- Guide the racking crank through the door of a switchgear panel onto the screw that moves the circuit breaker.
- The crank's socket is 28 mm in diameter. A hand may push on the crank with 200 N.
- Datum: the front face of the port's marking plate, on the screw's axis.
- Marking plate, fascia and door are 8 mm thick together, with 40.5 mm holes. Behind them a nut M40 x 1.5, 5 mm thick, is welded to the door.
- 53 mm behind the datum stands a sprung lock plate, 36 mm high, which the crank pushes back. It must close the guide's inner end without being touched by it.
- The heads of the plate's two guide screws begin 46 mm behind the datum and 20 mm from the axis, left and right.
- The guide swings out with the door, on hinges 384 mm to the side.
- Dry running, indoors, with condensation at times. 2,000 a year.

Turned from acetal rod, the sleeve lets the crank's socket slide without grease, and it can't rust.

- **Bore:** 28.5 mm leaves 0.25 mm round the socket. A 1 mm chamfer at the mouth leads it in.
- **Flange:** 56 mm across and 4 mm thick, it clamps marking plate and fascia against the door.
- **Thread:** M40 x 1.5 runs from 6 to 18 mm behind the flange. The nut lies at 8 to 13 mm, so the flange seats before the thread runs out.
- **Inner tube:** behind the thread the outside drops to 35 mm. A 40 mm tube would touch the guide screws' heads, 20 mm from the axis. This one clears them by 2.5 mm, while the door's swing shifts it sideways by less than 1 mm before it is free. The wall is still 3.25 mm thick.
- **Length:** the tube ends 52.5 mm behind the flange's seat, 0.5 mm short of the lock plate. The plate covers the whole end but doesn't press on the door.

The model, in FreeCAD:

```python
"""Port sleeve. Guides the 28 mm socket of the racking crank; thread M40 x 1.5. The truck's lock plate shuts its inner end."""

import FreeCAD as App
import Part
from FreeCAD import Vector

DOOR_FACE = -28
FASCIA_T = 3
FASCIA_FACE = DOOR_FACE - FASCIA_T
PORT_Y = FASCIA_FACE - 2
PORT_BORE = 28.5
SQUARE_Y = (20, 35)
LOCK_PLATE_Y = SQUARE_Y[0]


def turned(profile):
    """Revolves a profile of (radius, place along the axis)."""
    points = [Vector(radius, y, 0) for radius, y in profile]
    face = Part.Face(Part.makePolygon(points + points[:1]))
    return face.revolve(Vector(0, 0, 0), Vector(0, 1, 0), 360)


r, end = PORT_BORE / 2, LOCK_PLATE_Y - 0.5 - PORT_Y
sleeve = turned([(r, -3), (r + 1, -4), (26, -4), (28, -2), (28, 0), (20, 0), (20, 3), (18.8, 3), (18.8, 6), (20, 6), (20, 16.8), (18.8, 18), (17.5, 18), (17.5, end - 0.5), (17, end), (r, end)])

result = sleeve
Part.show(result)
```
